A drone rests on its launch trolley by two runners bonded under its belly; this is the left one. Measure outward from the centre line, forward of a line 3 mm behind the wing's trailing edge at its root, and down from the chord plane. The trolley's cradle has a floor 64 mm down and an upright wall 150.5 mm out, and its rear end lies 160 mm forward. A steel peg with an M6 stud 12 mm long must be held at 270 mm forward and 44 mm down, pointing outward. The cradle pushes it forward with 450 N at launch, 2 mm outside the runner. The runner also carries half of the aircraft's 7.5 kg. The belly is thin ABS, supplied as a surface. It does not touch the ground at landing. 100 are needed each year.

The runner fills a wedge between a curved belly and a flat cradle, and must weigh little. I print it hollow in PA12 with 1.3 mm walls, 346 mm long. The outer face is 150 mm out, 0.5 mm from the cradle's wall, and the inner face slopes at 33°.

The peg sets the solid parts. A 24 mm thick rib surrounds an 8 mm hole for a heat-set M6 insert, which leaves 8 mm of nylon ahead of and behind it to take the 450 N. Where the cradle's rear end presses, a 14 mm rib backs the sole. Four 2 mm ribs hold the walls apart elsewhere.

Along the belly, 1.24 mm flanges follow the skin and spread the push over a long glue joint. An 11 mm wide gap between them lets the loose powder out of the cells before bonding. The front end ramps up at 30°.

CAD program (CadQuery, mm):

```python
"""Left skid, the runner of the brief. x runs to the right from the centre line, y forward and z up from the chord plane, so that depths are negative. It is drawn on the right and mirrored at the end."""

import math
import cadquery as cq

BOND = 0.12
DRAFT = math.tan(math.radians(4))
RUN, SKIRT = 60, 4  # the straight run that ends each section; how far a room reaches past the chord plane
ROW_STEP = 29
BODY_ROWS = [
    (750, -19, 150, 122, 104, 66, 60),
    (738, -18, 148, 120, 102, 65, 59),
    (702, -16, 138, 112, 94, 56, 45),
    (638, -12, 118, 94, 76, 41, 27),
    (576, -8, 94, 70, 56, 26, 12),
    (522, -4, 72, 48, 40, 14, 4),
    (474, -1, 61, 40, 31, 7.5, 1.6),
    (453, 3, 59, 39, 29, 5, 1.6),
]
INSERT_HOLES = {3: 4, 4: 5.6, 6: 8}  # for heat-set inserts, by their threads
SKID_X, SKID_Z, SKID_Y, SKID_SLOPE, SKID_WALL = 150, -64, (12, 370), 33, 1.3
PEG_Y = 270
PEG_Z = -44
SKID_MOUTH = (132, 143)  # lets the powder out between the glue flanges
SKID_RIBS = {60: 2, 110: 2, 164: 14, 212: 2, PEG_Y: 24, 320: 2}  # place and thickness: thick at the peg and at the cradle's rear end
PEG_STUD = (6, 12)


def sin(degrees):
    return math.sin(math.radians(degrees))


def cos(degrees):
    return math.cos(math.radians(degrees))


def tan(degrees):
    return math.tan(math.radians(degrees))


def block(x0, x1, y0, y1, z0, z1):
    return cq.Workplane("XY").box(x1 - x0, y1 - y0, z1 - z0, centered=False).translate((x0, y0, z0))


def body_row(x):
    """The body's row at x, on a cubic B-spline across the span."""
    rows = list(BODY_ROWS)
    for _ in range(3):
        rows.append(tuple(2 * b - a for a, b in zip(*rows[-2:])))
    k, t = divmod(abs(x) / ROW_STEP, 1)
    weights = ((1 - t) ** 3, 3 * t**3 - 6 * t * t + 4, -3 * t**3 + 3 * t * t + 3 * t + 1, t**3)
    return [sum(w * rows[abs(int(k) + j - 1)][i] for j, w in enumerate(weights)) / 6 for i in range(7)]


def row_point(row, s, run=RUN):
    """(y, height) on a row: s runs from 0 at the leading edge to 1 where the straight run begins, and to 2 at the tail."""
    lead, trail, a0, a1, a2, shoulder, tail = row
    if s > 1:
        return trail + run * (2 - s), tail + (shoulder - tail) * (2 - s)
    chord, u = lead - trail - run, s * s
    a3 = shoulder + (shoulder / 2 + chord * (shoulder - tail) / run) / 4
    z = s * sum(math.comb(4, i) * a * u**i * (1 - u) ** (4 - i) for i, a in enumerate((a0, a1, a2, a3, shoulder)))
    return lead - chord * u - DRAFT * z * (1 - u) ** 4, z


def skin_point(x, s):
    """(y, height) of the outer skin."""
    return row_point(body_row(x), s)


def inset_point(x, s, inset):
    """The same point, moved within its section to lie inset under the skin."""
    here = cq.Vector(x, *skin_point(x, s))
    along = cq.Vector(x, *skin_point(x, s + 1e-4)) - here
    across = cq.Vector(x + 0.01, *skin_point(x + 0.01, s)) - here
    normal = along.normalized().cross(across.normalized()).normalized()
    reach = inset / (normal.y**2 + normal.z**2)
    return here.y - normal.y * reach, here.z - normal.z * reach


def half_section(x, inset):
    """The outline of one half at x: nose curve, straight run, rounded corner and drafted tail wall."""
    def at(*points):
        return [cq.Vector(x, p.x, -p.y) for p in points]

    count = 16
    curve = [cq.Vector(*inset_point(x, (k / count) ** 1.25, inset)) for k in range(count + 1)]
    trail, tail = skin_point(x, 2)
    shoulder, end = curve[-1], cq.Vector(*inset_point(x, 2, inset))
    corner = end + (shoulder - end) * ((trail + inset + DRAFT * tail - end.x) / (shoulder.x - end.x))
    foot = cq.Vector(trail + inset - DRAFT * SKIRT, -SKIRT)
    radius = 14 * tail / (tail + 26 + 5 * inset)
    start, stop = (corner + (p - corner).normalized() * radius for p in (shoulder, foot))
    rim = [stop, foot, cq.Vector(curve[0].x + DRAFT * SKIRT, -SKIRT), curve[0]]
    return cq.Wire.assembleEdges([
        cq.Edge.makeSpline(at(*curve), parameters=list(range(count + 1))),
        cq.Edge.makeLine(*at(shoulder, start)),
        cq.Edge.makeBezier(at(start, corner, stop)),
        *(cq.Edge.makeLine(*at(a, b)) for a, b in zip(rim, rim[1:])),
    ])


def body_form(inset):
    """The lower half of the centre body as a solid, inset under its skin, which runs past the seams."""
    count = 15
    sections = [half_section(k * ROW_STEP / 2, inset) for k in range(-count, count + 1)]
    return cq.Workplane(obj=cq.Solid.makeLoft(sections))


def skid_prism(inset):
    """The skid's wedge before the belly is taken out of it."""
    outer, sole = SKID_X - inset, SKID_Z + inset
    heel = SKID_X - 9 + inset * tan(SKID_SLOPE / 2)
    wedge = (
        cq.Workplane("XZ", origin=(0, SKID_Y[0] + inset, 0))
        .polyline([(outer, -1), (heel - 62, -1), (heel - 62, sole + 62 * tan(SKID_SLOPE)), (heel, sole), (outer, sole)])
        .close()
        .extrude(SKID_Y[0] - SKID_Y[1])
        .edges("|Y and >X and <Z")
        .fillet(4 - inset)
    )
    ramp = (
        cq.Workplane(cq.Plane((0, SKID_Y[1] - 75, SKID_Z), (1, 0, 0), (0, -sin(30), cos(30))))
        .workplane(offset=inset)
        .rect(400, 400)
        .extrude(-100)
    )
    return wedge.cut(ramp)


def make_right_skid():
    hollow = skid_prism(SKID_WALL)
    for y, thick in SKID_RIBS.items():
        hollow = hollow.cut(block(0, SKID_X, y - thick / 2, y + thick / 2, SKID_Z, 0))
    flanges = body_form(-SKID_WALL).cut(block(*SKID_MOUTH, *SKID_Y, SKID_Z - 40, 1))  # glue flanges
    hollow = hollow.cut(flanges)

    peg_hole = (
        cq.Workplane("YZ", origin=(SKID_X, PEG_Y, PEG_Z))
        .circle(INSERT_HOLES[PEG_STUD[0]] / 2)
        .extrude(-PEG_STUD[1] - 3)
    )
    return skid_prism(0).cut(hollow).cut(body_form(-BOND / 2)).cut(peg_hole)


result = make_right_skid().mirror("YZ")
```
